- Holds a small servo motor across a robot's forearm and sets the tension of its toothed belt.
- Datum: the motor's shaft axis, at the nominal belt length.
- Seat: a flat face round a window 68 mm high, in a pocket 98 mm high. Four M5 threads lie 22 mm either way along the forearm and 42 mm above and below.
- Motor: 60 mm square and 1.25 kg. It hangs inward through the window, with its shaft pointing out. Pilot 50 mm in diameter and 3 mm long; 7 mm flange; four M4 × 12 screws on a 70 mm circle, put in from the motor's side.
- The belt runs along the forearm and pulls with 40 N at rated torque. It is fitted slack.
- Closed, dry room, but carried far out on the arm, so weight counts.
- Two per robot, 800 a year.

The motor is smaller than the window it passes through, so it needs something that bridges the opening. A flat plate does that with one cutting program. I take 5 mm 6061, laser-cut and tapped in a jig. Steel would weigh nearly three times as much for a 40 N belt pull.

The plate is 97 mm high, which leaves 0.5 mm at top and bottom of the pocket, so the pocket keeps it square while it slides. It is 68 mm wide.

Four slots for M5 run along the forearm with 4 mm of travel. Pushed one way the belt goes on slack. Drawn back, it is tight.

A 50.2 mm hole centres the motor's pilot. The M4 screws have 5 mm left after the flange, and the threads go right through the plate to use all of it.

CAD program (CadQuery, mm):

```python
"""Wrist motor plate."""

import cadquery as cq

CLEAR = {3: 3.4, 4: 4.5, 5: 5.5, 6: 6.6, 8: 9, 10: 11, 12: 13.5, 14: 15.5, 16: 18}
PLATE = 5


def corners(a, b, x=0, y=0):
    return [(x + a, y + b), (x - a, y + b), (x - a, y - b), (x + a, y - b)]


MOTOR_PILOT = 50
MOTOR_CIRCLE = 70
MOTOR_SCREW = 4
SLOT_TRAVEL = 4
MOTOR_PLATE = (68, 97)
MOTOR_PLATE_SPOTS = corners(22, 42)

# Threads are drawn plain at their major diameter.
result = (
    cq.Workplane("XY")
    .box(*MOTOR_PLATE, PLATE, centered=(True, True, False))
    .edges("|Z")
    .fillet(6)
    .faces(">Z")
    .workplane(origin=(0, 0, PLATE))
    .hole(MOTOR_PILOT + 0.2)
    .faces(">Z")
    .workplane(origin=(0, 0, PLATE))
    .pushPoints(MOTOR_PLATE_SPOTS)
    .slot2D(SLOT_TRAVEL + CLEAR[5], CLEAR[5])
    .cutThruAll()
    .faces(">Z")
    .workplane(origin=(0, 0, PLATE))
    .polarArray(MOTOR_CIRCLE / 2, 45, 360, 4)
    .hole(MOTOR_SCREW)
)
```
